This is the long hand of a traditional mantel clock, pierced and gold in colour. Radii are from the dial's centre, heights from the dial's face. The minute track lies between radii of 38 and 39.8 mm, and the bezel begins at 45.7 mm. The dial has an 8 mm hole in the middle, which should not show. The hand is turned by a square, 3 mm across flats, that runs from 2.7 to 3.15 mm. A round collet, 6.6 mm across, presses on the hand from the front with 20 N and must not bottom on the square. The hour hand's front is at 2 mm, the door glass at 7.5 mm. The owner sets the time by pushing this hand forward with a finger. One for each of 300 clocks a year.

The hand reaches 41.5 mm, so its tip crosses the whole minute track and stays 4 mm short of the bezel. It narrows to 0.5 mm there, for a clear reading.

Brass sheet of 0.5 mm stands 0.05 mm proud of the square, so the collet presses on the hand and not on the square's end. The hand also clears the hour hand by 0.7 mm.

The hub is 9.4 mm across and covers both the collet's seat and the hole in the dial. Its square hole is 3.1 mm, to slip on.

The scrollwork is built of strokes 0.7 mm wide, more than the sheet's thickness, so that the laser leaves sound webs and a finger's push does not bend them easily. Piercing by laser needs no tool for such a shape. The hand is gilded afterwards.

CAD program (CadQuery, mm):

```python
"""Minute hand, pointing along +Y from the dial's centre; z = 0 is its back, 2.7 mm above the dial's face."""

import math

import cadquery as cq

HAND_T = 0.5
HAND_SQUARE = 3


def outline(*points):
    """A closed figure."""
    return cq.Workplane("XY").polyline(points).close().extrude(HAND_T)


def stroke(centre, r, start, sweep, width=0.7):
    def at(radius, angle, along=0):
        a = math.radians(angle)
        return (
            centre[0] + radius * math.cos(a) - along * math.sin(a),
            centre[1] + radius * math.sin(a) + along * math.cos(a),
        )

    h = width / 2
    middle, end = start + sweep / 2, start + sweep
    return (
        cq.Workplane("XY")
        .moveTo(*at(r + h, start))
        .threePointArc(at(r + h, middle), at(r + h, end))
        .threePointArc(at(r, end, h), at(r - h, end))
        .threePointArc(at(r - h, middle), at(r - h, start))
        .threePointArc(at(r, start, -h), at(r + h, start))
        .close()
        .extrude(HAND_T)
    )


def both_sides(*points):
    return [*points, *[(-x, y) for x, y in reversed(points) if x]]


hand = cq.Workplane("XY").circle(4.7).extrude(HAND_T)
hand = hand.union(outline(*both_sides((1.6, 4), (2.3, 5), (1.7, 5.5), (2.2, 6.4))))
for scroll in (((0.7, 9.2), 3.3, -75, 255), ((-0.9, 9.9), 1.7, 150, 140), ((0, 7.3), 1, 60, 200), ((0.7, 15), 2.4, -40, 320),
               ((1.7, 14.6), 1.2, 120, 180), ((0.1, 18.5), 1.1, -30, 290), ((1.3, 22.3), 2.9, 118, 124), ((-1.3, 22.3), 2.9, -62, 124),
               ((0.4, 26.8), 1.8, 105, 150), ((-0.4, 26.8), 1.8, -75, 150)):
    hand = hand.union(stroke(*scroll))
hand = hand.union(outline((-1.8, 11.2), (-2.9, 13.6), (-0.6, 12.2)))  # leaves
hand = hand.union(outline((2.8, 14.4), (4.1, 15.2), (2.7, 16.2)))
for y in (20, 24.8):
    hand = hand.union(outline(*both_sides((0.8, y - 0.5), (1.9, y), (0.8, y + 0.5))))

# the tip, rounded where it narrows into the long point
tip = outline(*both_sides((0.5, 28.4), (2.2, 28.1), (1.6, 29.3), (2.3, 30.2), (0.5, 32.6), (0.25, 41.5)))
hand = hand.union(tip.edges("|Z").filter(lambda e: abs(e.Center().y - 32.6) < 0.01).fillet(6))

hand = hand.cut(cq.Workplane("XY").rect(HAND_SQUARE + 0.1, HAND_SQUARE + 0.1).extrude(HAND_T))

result = hand
```
